Design the number dial for a pocket-sized combination lock. There are three in each lock, so 900,000 a year. Datum: the dial's axis and its underside, z = 0.

It rides on a sleeve 7.2 mm in diameter. Three fins on the sleeve drive it: 1.2 mm wide, reaching radius 4.6, from z = 0 to 1.3, at -162, -18 and +18 degrees. To change the code the sleeve drops 1.7 mm and returns at any of ten equal steps. The frame's slot is 3.5 mm high, with room to radius 7.2. The cover's face is 6.4 mm from the axis, and a thumb must reach the rim through its window, which faces -90 degrees.

A sprung nose, rounded to 1.0 mm, presses on the rim at 180 degrees with about 1.5 N and must hold every digit. The dial is visible and gets wet.

At 900,000 a year, with grooves outside and notches inside, the dial is a zinc die casting drawn along its axis, tumbled, engraved and chromed.

The diameter is 13.6 mm, so the rim stands 0.4 mm out of the cover and stays 0.4 mm inside its room. A width of 3.3 mm leaves 0.1 mm on each face in the slot. Ten V grooves, 1.4 mm wide and 0.45 mm deep, take the sprung nose and give the thumb a grip.

The bore is 7.4 mm. Ten notches, 1.4 mm wide and reaching radius 4.9, accept the unevenly spaced fins at every step, because the fins' angles differ by whole steps. The notches are 1.5 mm high and blind, with a 0.7 mm web over them. The upper face is hollowed 1.1 mm deep round the bore, which saves zinc. Rim edges have 0.2 mm chamfers.

On a plain rim no code can be read or set, so it bears the figures 0 to 9, one midway between each two grooves. The window stands 90 degrees from the nose, which is two and a half steps, so a figure faces it whenever the nose is in a groove. The figures are 2 mm high and 1.2 mm wide, in strokes of 0.3 mm, and leave 0.8 mm to the groove on either side. A die drawn along the axis can't form them, so they are engraved after tumbling, 0.15 mm deep at their middle and about 0.12 mm at their sides, and filled with black paint after chroming. The nose, rounded to 1.0 mm, dips only 0.01 mm into a stroke, so it doesn't catch there.

The model, in CadQuery:

```python
"""Dial."""

from math import hypot, radians, tan
import cadquery as cq

PLAY = 0.1  # a side, where cast and moulded pieces run
SPARE = 0.3  # room beyond the end of a stroke, a fin or a tang
CORE_DRAFT = 0.5
SMALL_R = 0.3  # by which the hollow's radius shrinks towards its floor
DIAL_D, DIAL_W, DIAL_EDGE, DIGITS = 13.6, 3.3, 0.2, 10
GROOVE_W, GROOVE_DEPTH = 1.5, 0.45
STEP = 360 / DIGITS
HOLLOW_R = 5.6
HOLLOW_Z = 2.2
SLEEVE_R = 3.6
FIN_W = 1.2
FIN_H = 1.3
FIN_R = 4.6
FIN_ANGLES = [k * STEP for k in (-4.5, -0.5, 0.5)]
NOTCH_R = FIN_R + SPARE
FIGURE_W, FIGURE_H, FIGURE_DEPTH, STROKE_W = 1.2, 2, 0.15, 0.3
WINDOW_ANGLE = -90  # where the figure 0 stands
# Places of the strokes, to the right and up as seen from outside; those at half height are upright
STROKES = {
    "a": (0, 1), "b": (1, 0.5), "c": (1, -0.5), "d": (0, -1), "e": (-1, -0.5),
    "f": (-1, 0.5), "g": (0, 0), "h": (0, 0.5), "i": (0, -0.5),
}
FIGURES = ["abcdef", "hi", "abdeg", "abcdg", "bcfg", "acdfg", "acdefg", "abc", "abcdefg", "abcdfg"]  # 0 to 9


def lean(height, angle=CORE_DRAFT):
    return height * tan(radians(angle))


def groove_profile(x):
    return [(x - GROOVE_DEPTH, 0), (x + GROOVE_DEPTH, -GROOVE_W), (x + GROOVE_DEPTH, GROOVE_W)]


def figure(strokes):
    """What is engraved for one figure, drawn at 0 degrees."""
    across, up = (FIGURE_W - STROKE_W) / 2, (FIGURE_H - STROKE_W) / 2
    floor = DIAL_D / 2 - lean(DIAL_W / 2) - FIGURE_DEPTH
    part = cq.Workplane("XY")
    for y, z in [STROKES[s] for s in strokes]:
        w, h = (STROKE_W, up + STROKE_W) if z % 1 else (FIGURE_W, STROKE_W)
        stroke = cq.Workplane("XY").box(2 * FIGURE_DEPTH, w, h, centered=(False, True, True))
        part = part.union(stroke.translate((floor, y * across, DIAL_W / 2 + z * up)))
    return part


# The grooves part the digits and take the detent. Inside, a blind notch behind every digit sits on the sleeve's fins
bore, rim = SLEEVE_R + PLAY, DIAL_D / 2
result = (
    cq.Workplane("XZ")
    .polyline([
        (bore + lean(HOLLOW_Z), 0),
        (rim, 0),
        (rim - lean(DIAL_W), DIAL_W),
        (HOLLOW_R, DIAL_W),
        (HOLLOW_R - SMALL_R, HOLLOW_Z),
        (bore, HOLLOW_Z),
    ])
    .close()
    .revolve(360, (0, 0, 0), (0, 1, 0))
    .edges("%CIRCLE")
    .filter(lambda e: e.radius() > rim - DIAL_EDGE)
    .chamfer(DIAL_EDGE)
)

# The draft moves both flanks of a groove inward towards the top
groove_lean = lean(DIAL_W) * hypot(2 * GROOVE_DEPTH, GROOVE_W) / GROOVE_W
groove = (
    cq.Workplane("XY")
    .polyline(groove_profile(rim))
    .close()
    .workplane(offset=DIAL_W)
    .polyline(groove_profile(rim - groove_lean))
    .close()
    .loft(ruled=True)
)
notch = cq.Workplane("XY").box(
    NOTCH_R, FIN_W + 2 * PLAY, FIN_H + 2 * PLAY, centered=(False, True, False)
)
for k in range(DIGITS):
    result = result.cut(groove.rotate((0, 0, 0), (0, 0, 1), k * STEP))
    result = result.cut(notch.rotate((0, 0, 0), (0, 0, 1), FIN_ANGLES[0] + k * STEP))
    # Engraved after tumbling, and filled with paint after chroming
    result = result.cut(figure(FIGURES[k]).rotate((0, 0, 0), (0, 0, 1), WINDOW_ANGLE + k * STEP))
```
